A thin steel strip, 26 mm wide, covers the slot of a linear axis and has to ride over the moving carriage at up to 1.2 m/s, dry and for 5000 km. Two equal pieces on the carriage's deck carry it, 10 mm either side of the crest. There the strip's underside follows a 60 mm radius whose top is 2.3 mm above the deck. Each piece may use two 6 mm holes in the deck, 20 mm apart across the strip, in which screw heads lie well below. Metal pads leave 27.7 mm between them, and the deck ends 4.9 mm beyond the holes' centres. A cover over the strip prevents lifting. 8000 a year, fitted without tools.

Steel sliding dry on plastic for thousands of kilometres calls for acetal, which is slippery and wears slowly. It is moulded in two plates that part at the underside.

The back is a piece of the 60 mm arc itself, so the strip lies on a surface and not on an edge. Being 10 mm off the crest, it slopes: about 2 mm high on the inner side and 0.7 on the outer. Its long edges are rounded by 0.4 mm so that they do not scrape.

It is 26.6 mm long, a little more than the strip's width, and 7.4 mm wide, which stays on the deck. Two 5.8 mm pegs drop into the 6 mm holes and stop it sliding or turning. They need no snap, as strip and cover hold it down. The pegs are hollow, with 1.2 mm walls, so that they do not sink the curved face above them as they cool.

CAD program (CadQuery, mm):

```python
"""Strip deflector. Its back is curved like the crest of the bow, which presses it on the deck; the cover keeps its pegs in their holes. Origin between the pegs, falling toward +y."""

import math

import cadquery as cq

STRIP_Z = 44.6
BLOCK_HOLES = [(x, y) for x in (-10, 10) for y in (-10, 10)]
DECK_Z1 = 49.3
COVER_DRAFT = 0.7
STRIP_W = 26
BOW_RISE = 7
CREST_R = 60
DEFLECTOR_Y, DEFLECTOR_L = BLOCK_HOLES[-1][1], 7.4  # its pegs stand in the deck's access holes
PEG_D, PEG_L, PEG_BORE = 5.8, 2.5, 3.4

peg = (
    cq.Workplane("XZ")
    .polyline([(PEG_BORE / 2 + 0.1, -PEG_L), (PEG_D / 2 - 0.3, -PEG_L), (PEG_D / 2, 0.5 - PEG_L), (PEG_D / 2, 0), (PEG_BORE / 2, 0)])
    .close()
    .revolve(360, (0, 0, 0), (0, 1, 0))
)

crest = (
    cq.Workplane("YZ")
    .center(-DEFLECTOR_Y, STRIP_Z + BOW_RISE - CREST_R - DECK_Z1)
    .circle(CREST_R)
    .extrude(STRIP_W, both=True)
)

bottom = DEFLECTOR_L / 2
top = bottom - 3 * math.tan(math.radians(2 * COVER_DRAFT))
deflector = (
    cq.Workplane("YZ")
    .polyline([(-bottom, 0), (bottom, 0), (top, 3), (-top, 3)])
    .close()
    .extrude(STRIP_W / 2 + 0.3, both=True)
    .intersect(crest)
    .edges("|X")
    .filter(lambda e: e.Center().z > 0.1)
    .fillet(0.4)
)
for x in [x for x, y in BLOCK_HOLES if y > 0]:
    deflector = deflector.union(peg.translate((x, 0, 0)))

result = deflector
```
